- Base of a 22 kg bench instrument: it carries the chassis and encloses what hangs below it.
- Datum: turntable axis, x right, y rearward; heights from the bench.
- Chassis: flat underside at 59 mm, with M5 threads at (-360,-112), (-320,100), (45,262), (215,-40), (60,-210) and (-135,-170).
- Feet: 20 mm across, 6 mm high, one within 28 mm of each thread and one at (-135,275).
- Hanging parts reach down to 10.3 mm, the lowest being the heater's stop collar at (-9,113); the lift motors' outer corners are at (-81,306) and (-159,274).
- Two release fingers dip through the chassis, down to 36 mm; the outermost corner is at (-61,311).
- Air enters the chassis through slots at x -349 to -271, y -180 to -154, which must stay open below.
- Spilt liquid falls through an 82 x 112 mm chassis opening, centred 190 mm from the axis at 112.5°, and must run out.
- A hand may add 50 N. Wiped with ethanol.
- 400 a year.

The chassis needs six supports 53 mm above the plinth's underside, and a closed wall around the motors. I mould both as one open-topped ABS tray, then paint it. Walls and posts have 1 degree of draft along one pull, so the tool needs no slides.

Floor and walls are 3.5 mm. The posts are hollow from below, which keeps them at the same thickness and gives a hex key access. Weight and hand together are about 270 N; even on a single post that is 270 / 270 mm² = 1 MPa. The floor is the weaker section, for the feet stand beside the posts: with three feet bearing, 90 N at 12 mm from a post's wall would give a plain floor 90 x 12 / (30 x 3.5² / 6) = 18 MPa. ABS yields at about 40 MPa, but the weight stands for years. Alone it puts 73 N on each of three feet, which would still make 14 MPa, and ABS bears only about 10 MPa for good, less where ethanol reaches it. So three upright ribs on the floor's upper face, 2 mm thick, 6 mm high and 10 mm apart, run over each of these feet into its post. They raise the 30 mm strip's section modulus from 61 to 125 mm³, and the weight makes 73 x 12 / 125 = 7 MPa. The back foot stands 22 mm from the wall, where three ribs would leave 73 x 22 / 125 = 13 MPa. It has five, which run into the wall: a 50 mm strip with 209 mm³, and 8 MPa. These are pressures, in the ribs' tops; the underside is pulled with less than 4 MPa. The tops, at 15.5 mm, stay 3.5 mm below the lift motors.

The farthest posts stand 580 mm apart, so moulding scatter adds up. Their holes are 7 mm for M5 screws, which gives 1 mm all round. The screws need washers 15 mm across, since an 8.5 mm head barely covers such a hole.

The floor's upper face is at 9.5 mm, just under the lowest hanging part. That alone would leave the heater's collar 0.8 mm, and a moulded floor this wide can bow by more: at 3 mm per metre, the 470 mm between the posts on either side of the collar make 1.4 mm. At the left the front wall stands at y = -145, 9 mm behind the air slots. Two 10 mm drains lie under the heater opening. On a flat floor a puddle some 2 mm deep would stay around them. So a field of the floor, 100 x 160 mm and centred 170 mm from the axis at 112.5°, lies 1.5 mm lower at its edge and 3 mm lower at the drains, at the same thickness. This drains the spill and gives the collar 2.5 mm; the underside stays 3 mm above the bench.

The back wall's radius is 386 mm. At 383 mm a release finger would pass the wall at 1.2 mm, and the play in the post holes can take 1 mm of that; now it passes at 4.2 mm, and at 3.2 mm with the play against it.

CAD program (build123d, mm):

```python
"""Plinth."""

from math import cos, radians, sin, tan
from build123d import *

FOOT_H = 6
CHASSIS_Z = 59
HEAD_TURN = 22.5  # the lifts stand this far round from the back; table and mechanism are drawn along their own y
WALL = 3.5
CORNER_R = WALL / 2
PLINTH_R, PLINTH_AT, PLINTH_BACK_R, PLINTH_Y, PLINTH_END = 251, (-16, -64), 386, -145, 74  # the back wall clears the release fingers
PLINTH_POSTS = [(-360, -112), (-320, 100), (45, 262), (215, -40), (60, -210), (-135, -170)]
POST_BORE = 23
POST_HOLE = 7
FEET = [(-335, -101), (-298, 90), (42, 236), (192, -36), (54, -186), (-120, -151), (-135, 275)]  # one beside each post, and one under the lifts
RIB, RIB_GAP = (2, 6), 10  # thickness and height of the ribs over the feet
RIBS_TO = [*[(at, 3) for at in PLINTH_POSTS], ((-146, 306), 5)]  # where each foot's ribs run, and their number; the last go into the back wall
DRAINS_Y, DRAIN_D = (160, 215), 10  # in the plinth's floor, under the heater
DRAIN_FALL = [(-1, 105, 87.5, 252.5), (1.5, 100, 90, 250), (3, 4, 158, 217)]  # the lowered field around them: depth, width, from, to
HIGH = (Align.CENTER, Align.CENTER, Align.MAX)


def polar(r, angle):
    return r * cos(radians(angle)), r * sin(radians(angle))


def cone(r, z0, z1, draft, at=(0, 0)):
    """A drafted round of radius r at z0; it narrows upward by draft degrees."""
    foot = Plane((*at, z0))
    return Solid.make_cone(r, r - (z1 - z0) * tan(radians(draft)), z1 - z0, foot) if draft else Solid.make_cylinder(r, z1 - z0, foot)


def bores(places, d, depth=400, sink=0):
    """Holes, to be subtracted; each goes down from its place. sink: the diameter of a countersink."""
    with BuildPart(mode=Mode.PRIVATE) as p:
        Cylinder(d / 2, depth, align=HIGH)
        if sink:
            Cone(d / 2, sink / 2, (sink - d) / 2, align=HIGH)
    return [(place if isinstance(place, Location) else Pos(*place)) * p.part for place in places]


HEAD = Rot(0, 0, HEAD_TURN)


def plinth_body(inset):
    with BuildPart() as p:
        with BuildSketch(Plane.XY.offset(CHASSIS_Z)) as s:
            with Locations(PLINTH_AT):
                Circle(PLINTH_BACK_R)
            Polygon((-500, PLINTH_Y), (0, PLINTH_Y), (0, 0), polar(600, PLINTH_END), (-500, 600), align=None, mode=Mode.INTERSECT)
            Circle(PLINTH_R)
            fillet(s.vertices(), 7)
            offset(amount=-inset)
        extrude(amount=FOOT_H + inset - CHASSIS_Z, taper=1)
        for at in PLINTH_POSTS:  # hollow posts carry the chassis
            post = cone(POST_BORE / 2 + inset, FOOT_H, CHASSIS_Z - WALL + inset, 1, at)
            add(post.fillet(CORNER_R + inset, post.edges().group_by(Axis.Z)[-1]), mode=Mode.SUBTRACT)
        if inset:
            fillet(p.edges().group_by(Axis.Z)[0], CORNER_R)
            for foot, (end, count) in zip(FEET, RIBS_TO):  # ribs stand in the room, from each foot's far edge
                way = Vector(end) - Vector(foot)
                with BuildSketch(Plane((*foot, FOOT_H + WALL + RIB[1]), x_dir=way, z_dir=(0, 0, 1))):
                    with Locations((-10, 0)):
                        with GridLocations(0, RIB_GAP, 1, count):
                            Rectangle(way.length + 10, RIB[0], align=(Align.MIN, Align.CENTER))
                extrude(amount=-WALL - RIB[1], taper=-1, mode=Mode.SUBTRACT)
        for depth, width, start, end in DRAIN_FALL:  # the floor falls to the drains
            with BuildSketch(Plane.XY.offset(FOOT_H + inset - depth)):
                with Locations(HEAD * Pos(0, (start + end) / 2)):
                    Rectangle(width + WALL - inset, end - start + WALL - inset)
        loft(ruled=True)
    return p.part


with BuildPart() as p:
    add(plinth_body(0))
    add(plinth_body(WALL), mode=Mode.SUBTRACT)
    add(bores([(*at, CHASSIS_Z) for at in PLINTH_POSTS], POST_HOLE, WALL), mode=Mode.SUBTRACT)
    add([HEAD * cone(DRAIN_D / 2, FOOT_H - 4, FOOT_H + WALL, 2, (0, y)) for y in DRAINS_Y], mode=Mode.SUBTRACT)

result = p.part
```
